- Handle and fixed jaw of a pocket adjustable wrench. Datum: the fixed jaw's face, on the axis of the sliding rod.
- Rod: M4, sliding on the axis, never turning.
- Thumb nut on the rod: 8 mm diameter, 3.7 mm long, middle 4.5 mm behind the face. It must not travel, and the thumb reaches it from both sides.
- Guide block on the rod: 6 mm square, 4.5 mm long. Jaws shut, it lies 44.2 to 48.7 mm behind the face. It keeps the rod from turning and ends the opening at 36 mm or a little more.
- Point on the block: 3.6 mm diameter, tip 53.3 mm behind the face, standing out at least 1 mm when shut.
- Moving jaw: reaches 12.2 mm to the gripping side.
- Also holds a 4 mm hexagon bit, gripped by 1.3 x 2.4 mm rubber cord, and a 1 mm wire ring. Shows the opening in millimetres.
- Load: 260 N on the jaw, up to 10.7 mm off axis.
- Pocket use; 50,000 a year.

The block, nut and point set the lengths, so the frame is 52 mm long and the point stands out 1.3 mm. It is die-cast zinc, chrome plated, because one shot forms slot, window, socket and ticks.

- **Thickness:** 6 mm leaves the nut 1 mm proud of each face and 0.95 mm of metal beside the 4.1 mm bores.
- **Slot:** 6.2 mm wide, so its rails stop the block turning. It ends at a 1.3 mm bridge after 36.4 mm of stroke.
- **Window:** 4 mm long, giving the nut 0.3 mm of end play.
- **Top wall:** 2.5 mm. As a fixed-ended beam it sees 260 x 9.6 / 8 = 312 N mm, an estimated 160 MPa beside the bore, to be load tested.
- **Butt:** 3 mm, with a socket 2.3 mm deep. The bit's corners rest on the floor, and the point passes through a 3.9 mm hole. The cord sits in a blind hole across one corner.

The parting is at half thickness. Draft in the slot is only 1 degree, to keep the rails close to the block. Both bores are drilled and reamed in line.

CAD program (CadQuery, mm):

```python
"""Frame. The rod runs along X, the butt is at x = 0 and the fixed jaw's face at x = LENGTH."""

from math import cos, pi, radians, tan
import cadquery as cq

THICK = 6
DRAFT_OUT, DRAFT_IN = 1.5, 1  # little inside, so that the rails keep the guide block square
EDGE_R, RIM_R = 0.3, 0.2
GROOVE_W, GROOVE_DEPTH, GROOVE_PITCH, GROOVE_R, GROOVE_DRAFT = 1.1, 0.25, 2, 0.4, 25
LENGTH, HALF_W, REACH, HORN_Y = 52, 5.5, 12.2, 7.7
FRAME_OUTLINE = [  # x, y, corner radius
    (0, HALF_W, 2), (0, -2.7, 2), (2.2, -HALF_W, 2),  # butt
    (43, -HALF_W, 10), (49.4, -REACH, 1.2), (LENGTH, -REACH, 1.8),  # fixed jaw
    (LENGTH, 2.8, 2.5), (50.4, 6.4, 0.5), (51.9, 6.6, 0.5), (51.9, HORN_Y, 0.6),  # horn
    (47.7, HORN_Y, 7.5), (42.6, HALF_W, 4)]
SLOT_FROM, SLOT_TO, SLOT_W = 3, 44.2, 6.2
WINDOW_X, WINDOW_L, WINDOW_W = 47.5, 4, 9.6
CORNER_R, GROOVE_MID_X = 0.4, 49.3
BORE = 4.1  # guides the rod in bridge and top wall
RING_HOLE, RING_AT = 1.7, (1.8, 3.8)
ZERO_X, TICK_PITCH, TICKS, LONG_EVERY = 3.3, 1, 42, 5  # millimetres
TICK_W, TICK_DEPTH, TICK_SHORT, TICK_LONG = 0.2, 0.1, 1.3, 2
SOCKET_AF, SOCKET_R, SOCKET_DRAFT = 4.06, 0.15, 0.5  # for 4 mm hexagon bits, ISO 1173 C 4
SOCKET_DEPTH, POINT_HOLE = 2.3, 3.9  # the bit seats on the floor, through which only the point passes
GRIP_AT = (1.6, -2.55)
GRIP_HOLE, GRIP_DEPTH = 1.1, 4.3  # blind, from the back
FACE = cq.Plane(origin=(0, 0, THICK / 2))


def half_body(outline):
    """One side of a casting: drafted from the parting, with a rounded rim."""
    points = [(x, y) for x, y, _ in outline]
    plan = cq.Sketch().polygon(points + points[:1])
    for x, y, radius in outline:
        plan = plan.reset().vertices(cq.selectors.NearestToPointSelector((x, y, 0))).fillet(radius)
    return (
        cq.Workplane("XY")
        .placeSketch(plan.reset())
        .extrude(THICK / 2, taper=DRAFT_OUT)
        .faces(">Z").edges().fillet(EDGE_R)
    )


def drafted_pocket(x, y, length, width, radius):
    """Cutter for a rounded rectangular opening, from the face to the parting."""
    plan = cq.Sketch().rect(length, width).vertices().fillet(radius).reset()
    return cq.Workplane(FACE).center(x, y).placeSketch(plan).extrude(-THICK / 2, taper=DRAFT_IN)


def frame_casting():
    flare = THICK * tan(radians(DRAFT_IN))
    slot = drafted_pocket((SLOT_FROM + SLOT_TO) / 2, 0,
                          SLOT_TO - SLOT_FROM + flare, SLOT_W + flare, CORNER_R + flare / 2)
    window = drafted_pocket(WINDOW_X, 0, WINDOW_L + flare, WINDOW_W + flare, CORNER_R + flare / 2)
    ring = (
        cq.Workplane(FACE)
        .center(*RING_AT)
        .circle((RING_HOLE + flare) / 2)
        .extrude(-THICK / 2, taper=DRAFT_IN)
    )
    frame = half_body(FRAME_OUTLINE).cut(slot).cut(window).cut(ring)
    rims = [edge for wire in frame.faces(">Z").val().innerWires() for edge in wire.Edges()]
    frame = frame.newObject(rims).fillet(RIM_R)

    groove = cq.Sketch().rect(GROOVE_W, REACH).vertices().fillet(GROOVE_R).reset()
    for x in (GROOVE_MID_X - GROOVE_PITCH / 2, GROOVE_MID_X + GROOVE_PITCH / 2):
        frame = frame.cut(
            cq.Workplane(FACE)
            .center(x, -HALF_W - REACH / 2)
            .placeSketch(groove)
            .extrude(-GROOVE_DEPTH, taper=GROOVE_DRAFT)
        )
    frame = frame.mirror("XY", union=True)  # grooves on the back

    ticks = cq.Workplane(FACE)
    for i in range(TICKS):
        length = TICK_SHORT if i % LONG_EVERY else TICK_LONG
        ticks = ticks.moveTo(ZERO_X + i * TICK_PITCH, -SLOT_W / 2 - length / 2).rect(TICK_W, length)
    return frame.cut(ticks.extrude(-TICK_DEPTH, taper=GROOVE_DRAFT))


def bit_socket(beyond=1):
    """The drafted hexagon and the point's hole through its floor, running on past both faces of the butt."""
    flat = SOCKET_AF / 2 + (SOCKET_DEPTH + beyond) * tan(radians(SOCKET_DRAFT))
    hexagon = cq.Sketch().regularPolygon(flat / cos(pi / 6), 6, angle=30).vertices().fillet(SOCKET_R).reset()
    point_hole = (
        cq.Workplane("YZ", origin=(SOCKET_DEPTH, 0, 0))
        .circle(POINT_HOLE / 2)
        .extrude(SLOT_FROM - SOCKET_DEPTH + beyond, taper=SOCKET_DRAFT)
    )
    return (
        cq.Workplane("YZ", origin=(-beyond, 0, 0))
        .placeSketch(hexagon)
        .extrude(beyond + SOCKET_DEPTH, taper=SOCKET_DRAFT)
        .union(point_hole)
    )


bore = cq.Workplane("YZ", origin=(LENGTH, 0, 0)).circle(BORE / 2).extrude(-(LENGTH - SLOT_TO + 1))
grip_hole = cq.Workplane("XY", origin=(*GRIP_AT, -THICK / 2)).circle(GRIP_HOLE / 2).extrude(GRIP_DEPTH)

result = frame_casting().cut(bit_socket()).cut(bore).cut(grip_hole)
```
